- Pivot of the pawl that keeps a vacuum circuit breaker closed. The pawl swings 13 degrees on it at each operation.
- Datum: the outer face of the right-hand of two 4 mm steel partitions. Their outer faces are 77 mm apart, and welding may add up to 1.5 mm. Each has a 12 mm hole.
- The pawl is 8 mm thick, with a 12 mm bore. Its middle lies 49 mm from the datum. Loose sleeves on the pin keep it there.
- Load: the main shaft pushes on the pawl with 125 N m at a lever of 40.7 mm, for as long as the breaker is closed.
- The pin goes in from the bay on the right, which is 90 mm wide, and must be removable. The closing spring, 55 mm across, is fitted in that bay afterwards. Charged, it crosses the pin's line, with its axis 22.5 mm from the pin's. Discharged, at rest after a closing stroke, its axis is 45 mm away; it still pulls with about 1,050 N, and a one-way clutch holds it there.
- Life 10,000 operations, indoors. 1,500 a year.

Bending governs this pin. The pawl's thrust is 125 / 0.0407 = 3,070 N. It acts 26 mm from the middle of one partition and 47 mm from the other, so the moment is 3,070 x 26 x 47/73 = 51 N m. As a point load that makes 307 MPa on a shank of 11.95 mm.

Mild steel yields at 235 MPa and would stay bent. I use 42CrMo4, hardened to 45 HRC, which leaves a wide reserve and also resists wear under the pawl. The shank is plain from partition to partition, with no step or groove where it bends.

A head 16 mm across stops it on the right. On the left a retaining clip sits in a groove that starts 78.7 mm from the head. That covers the 77 mm, the 1.5 mm for welding and a little end play.

At 84 mm overall, it still fits in line within the 90 mm bay, but not while the closing spring is charged. To remove the pin later, switch off the charging motor, and leave the breaker open with the closing spring discharged. The spring then clears the pin's head by 45 - 27.5 - 8 = 9.5 mm. Once drawn, the pin is turned upright and comes out beside the spring, where 17.5 mm are free. Leave the spring in place: it still pulls with about 1,050 N.

CAD program (OpenSCAD, mm):

```openscad
// Pawl pin.

$fn = 96;

RUN = 0.05;  // play of a running fit, off the shaft
CLIP = [9, 18.5, 1.1];  // groove, outside and thickness of the DIN 6799 clip
CLIP_GAP = 0.2;  // end play under a clip
WELD_PLAY = 1.5;  // more of it on pins and rods that span the welded frame
PIN_HEAD = 2;
FRAME_T = 4;
// both faces of each upright plate
WALL_A = [-122, -122 + FRAME_T];
WALL_B = [-49, -49 + FRAME_T];
PIN_D = 12;
BAY = WALL_B[1] - WALL_A[0] + WELD_PLAY;


// A headed pin along z, with chamfered ends.
module headed_pin(d, grip, play = RUN, lead = 0.5) {
    head = (d + 4) / 2;
    shaft = (d - play) / 2;
    end = grip + 3.5;

    difference() {
        rotate_extrude()
            polygon([
                [0, -PIN_HEAD],
                [head - lead, -PIN_HEAD],
                [head, -PIN_HEAD + lead],
                [head, 0],
                [shaft, 0],
                [shaft, end - lead],
                [shaft - lead, end],
                [0, end]
            ]);
        groove(d, grip);
    }
}


// The groove of a DIN 6799 clip that stands beyond a face on a shaft along z.
module groove(d, face) {
    root = CLIP[0] / 2;
    width = CLIP[2] + 0.05;

    translate([0, 0, face + CLIP_GAP])
        rotate_extrude()
            translate([root, 0])
                square([d - root, width]);
}


headed_pin(PIN_D, BAY);
```
